Two hollow castings of a robot's forearm are screwed face to face. They need a common centre, and a tube inside them needs a holder.
- Each casting has a 66 H7 bore, 10 mm deep, in its joint face. The faces must close fully.
- Screws and a dowel carry the load between the castings; this part only centres.
- The tube lies on the same axis, 35 mm outside. It runs through the part and is held by it.
- Four motor leads, 5 mm thick, pass between tube and castings: two on each side, 24 mm from the axis. No edge may cut into the leads.
- The part stays with one casting when the other is taken off for repair.
- Dry and enclosed. 400 a year.

Centring calls for a true outside and a true bore on one axis, which turning gives in a single clamping. With no load to carry, 6061 tube is enough, and it adds little weight far out on the arm.

The outside is 65.96 mm, a sliding fit in both bores. Length is 19.5 mm against 20 mm of combined depth, so the ring can never hold the joint faces apart. Bevels of 1 mm at both ends lead it in.

The bore is 35.2 mm. That leaves 0.1 mm all round the tube for adhesive, and the ring itself is bonded into one casting, so it stays there when the other comes off.

Two windows are milled for the leads, 8.6 × 20 mm with round corners, centred 24 mm from the axis. Two 5 mm leads lie side by side in each with room to spare. About 2 mm of metal remains toward the tube and 4 mm toward the rim.

The windows' edges are rounded to 0.5 mm all the way round, at both faces. Left square, they could cut into the leads as these shift with the forearm's turning. Toward the tube's bore, 1.1 mm of flat face remains.

CAD program (CadQuery, mm):

```python
"""Centring ring. Centres the two castings on each other and carries the tube inside them."""

import cadquery as cq

SLIP = 0.04  # clearance of a pilot, off the shaft
LEAD = 0.5  # lead-in chamfer

CENTRING_D, CENTRING_DEPTH, LEAD_R = 66, 10, 24  # the bore in each casting, its depth, and how far from the axis the motor leads pass
GUIDE_D = 35
WINDOW_EDGE = 0.5  # radius on the windows' edges, where the motor leads rub
CENTRING_LENGTH = 2 * CENTRING_DEPTH - 0.5
CENTRING_RING = [
    (GUIDE_D / 2 + 0.1, LEAD),
    (GUIDE_D / 2 + 0.6, 0),
    (CENTRING_D / 2 - 1, 0),
    ((CENTRING_D - SLIP) / 2, 1),
    ((CENTRING_D - SLIP) / 2, CENTRING_LENGTH - 1),
    (CENTRING_D / 2 - 1, CENTRING_LENGTH),
    (GUIDE_D / 2 + 0.6, CENTRING_LENGTH),
    (GUIDE_D / 2 + 0.1, CENTRING_LENGTH - LEAD),
]
LEAD_WINDOWS = (
    cq.Sketch()
    .push([(LEAD_R, 0), (-LEAD_R, 0)])
    .rect(2 * 4.3, 20)
    .reset()
    .vertices()
    .fillet(4.2)
)

ring = cq.Workplane("XZ").polyline(CENTRING_RING).close().revolve(360, (0, 0), (0, 1))
windows = cq.Workplane("XY").placeSketch(LEAD_WINDOWS).extrude(CENTRING_LENGTH)

# At both faces, only the windows' edges are this short; the others are full circles
result = (
    ring.cut(windows)
    .faces("|Z")
    .edges()
    .filter(lambda e: e.Length() < GUIDE_D)
    .fillet(WINDOW_EDGE)
)
```
